- Strip between two rows of rollers in a guide block. It keeps the rollers square, and keeps them in when the block is off its rail.
- y from the rail's centreline, z from the block's underside.
- Rollers: 5 × 8.8 mm with 0.7 mm chamfers, centred at y 19.6, z 8.1 and 21.9. Their axes tilt 45° and their inner ends face each other.
- Steel body, 139.8 mm long: flat at y 18.4, with a dovetail groove at z 15, mouth 1.5 mm, flanks 35°, room 0.9 mm deep.
- Rail: waist at y 14, z 10.2 to 19.8; from there its raceways slope outward at 45°. No contact allowed.
- Plastic end caps: sockets from y 14.5, 7.6 mm wide there and narrowing outward at 45°, 2.4 mm deep across and 9.3 mm long.
- 0 to 70 °C, in grease.
- 40,000 a year.

Only 4.4 mm separates the body from the rail's waist, and the strip must stay straight over 140 mm. A dovetail tongue, 0.8 mm high, therefore backs it along its whole length.

Its material is PBT with 30 % glass, injection moulded. Up to 70 °C it outgrows the steel by about 0.13 mm, and 0.15 mm is left free at each end. Plain acetal would grow by 0.7 mm and jam.

For each row the strip has a wall, which allows the rollers 0.1 mm of end play, and a lip that reaches over their chamfers on the rail side. It stands 0.5 mm off the rail's waist and 0.2 mm off the raceways, so that the lips reach far enough. The roller channels widen at both ends to take rollers in smoothly.

A tenon, 7 mm wide and 2.2 mm thick, runs on 9 mm into each cap and keeps the strip's ends in line with it. The sockets are open toward the rail, so the tongue alone holds the strip off the rail. The tenon's tips are chamfered 0.7 mm to find the sockets.

The model, in CadQuery:

```python
"""Centre retainer. x is the brief's y, and y its z; z runs along the rail from the strip's middle."""

from math import radians, sqrt, tan
import cadquery as cq

FIT = 0.1  # clearance a side of mouldings in their seats
ROOT2 = sqrt(2)
RAIL_WAIST = 28
RAIL_GAP, SCOOP_GAP = 0.5, 0.2  # plastics stand off the rail, less on its raceways
ROLLER_D, ROLLER_L, ROLLER_CHAMFER = 5, 8.8, 0.7
ROW_PLAY = 0.1
PLAY = 0.3
CROSS_Y, CROSS_Z = 26.5, 15  # where the two rows' ways round the block cross, seen along the rail
TURN_R = 9.75
MOUTH_W, MOUTH_H, FLARE_L, FLARE_ANGLE = 9.4, 5.7, 4, 4  # funnels at the ends of the roller channels
CONTACT_L, ROW_W = ROLLER_L - 2 * ROLLER_CHAMFER, ROLLER_L + ROW_PLAY
PASSAGE_H = ROLLER_D + PLAY
CORNER = (CONTACT_L + ROLLER_D) / 2 / ROOT2  # from a roller's centre to its chamfers
ROW_CORNER = CORNER + ROW_PLAY / 2
RACE = TURN_R - ROLLER_D / 2  # from the crossing to the body's raceway
NOSE = 8.1  # to the flat between the raceways
BODY_L = 139.8
KEY_W = 1.5
KEY_ANGLE = 35
RETAINER_GAP = 0.15
TONGUE_H = 0.8
TENON_T, TENON_W, TENON_L, TENON_POINT = 2.2, 7, 9, 0.7  # the centre retainer runs on into each cap
END = BODY_L / 2
NOSE_Y = CROSS_Y - NOSE
KEY_PLAY = FIT * tan(radians(KEY_ANGLE))  # a side, of a tongue in its dovetail
ROW_OFFSET = TURN_R / ROOT2
UPPER_ROW = (CROSS_Y - ROW_OFFSET, CROSS_Z + ROW_OFFSET, -45)  # position and angle
LOWER_ROW = (CROSS_Y - ROW_OFFSET, CROSS_Z - ROW_OFFSET, 45)


def mirrored(half):
    return half + [(x, -y) for x, y in reversed(half)]


def slope(y, distance):
    """Height over the crossing, at y, of a plane that lies parallel to the upper raceway."""
    return y - CROSS_Y + distance * ROOT2


def straight_passage(width, corner, end):
    """The rollers' way along the body, with a funnel at each end."""
    narrowing = 2 * FLARE_L * tan(radians(FLARE_ANGLE))
    mouth = cq.Workplane("XY", origin=(0, 0, end)).rect(MOUTH_H, MOUTH_W).extrude(FLARE_L)
    funnel = (
        cq.Workplane("XY", origin=(0, 0, end - FLARE_L))
        .rect(MOUTH_H - narrowing, MOUTH_W - narrowing)
        .workplane(offset=FLARE_L)
        .rect(MOUTH_H, MOUTH_W)
        .loft(ruled=True)
        .union(mouth)
    )
    corners = (
        cq.Workplane("XY")
        .box(2 * corner, 2 * corner, 2 * BODY_L)
        .rotate((0, 0, 0), (0, 0, 1), 45)
    )
    return (
        cq.Workplane("XY")
        .box(PASSAGE_H, width, BODY_L)
        .union(funnel)
        .union(funnel.mirror("XY", (0, 0, 0)))
        .intersect(corners)
    )


def retainer_strip(section, *rows):
    """A strip that clears the rail; for each row it has a wall that keeps the rollers square and a lip that keeps them in."""
    end = END - RETAINER_GAP
    passage = straight_passage(ROW_W, ROW_CORNER, end)
    strip = cq.Workplane("XY", origin=(0, CROSS_Z, 0)).polyline(section).close().extrude(end, both=True)
    for x, y, angle in rows:
        strip = strip.cut(passage.rotate((0, 0, 0), (0, 0, 1), angle).translate((x, y, 0)))
    return strip


back, front = RAIL_WAIST / 2 + RAIL_GAP, NOSE_Y - FIT
race = RACE + ROLLER_D - SCOOP_GAP

# The tongue slides into a dovetail of the body; it is drawn against the flanks that the rollers push it to.
neck = KEY_W / 2 - KEY_PLAY
section = mirrored([
    (back, slope(back, race)),
    (front, slope(front, race)),
    (front, neck),
    (front + TONGUE_H, neck + TONGUE_H * tan(radians(KEY_ANGLE))),
])
strip = retainer_strip(section, UPPER_ROW, LOWER_ROW)

tenon = mirrored([(back, TENON_W / 2), (back + TENON_T, TENON_W / 2 - TENON_T)])
result = (
    cq.Workplane("XY", origin=(0, CROSS_Z, 0))
    .polyline(tenon)
    .close()
    .extrude(END + TENON_L, both=True)
    .faces("|Z")
    .edges("not <X")
    .chamfer(TENON_POINT)
    .union(strip)
)
```
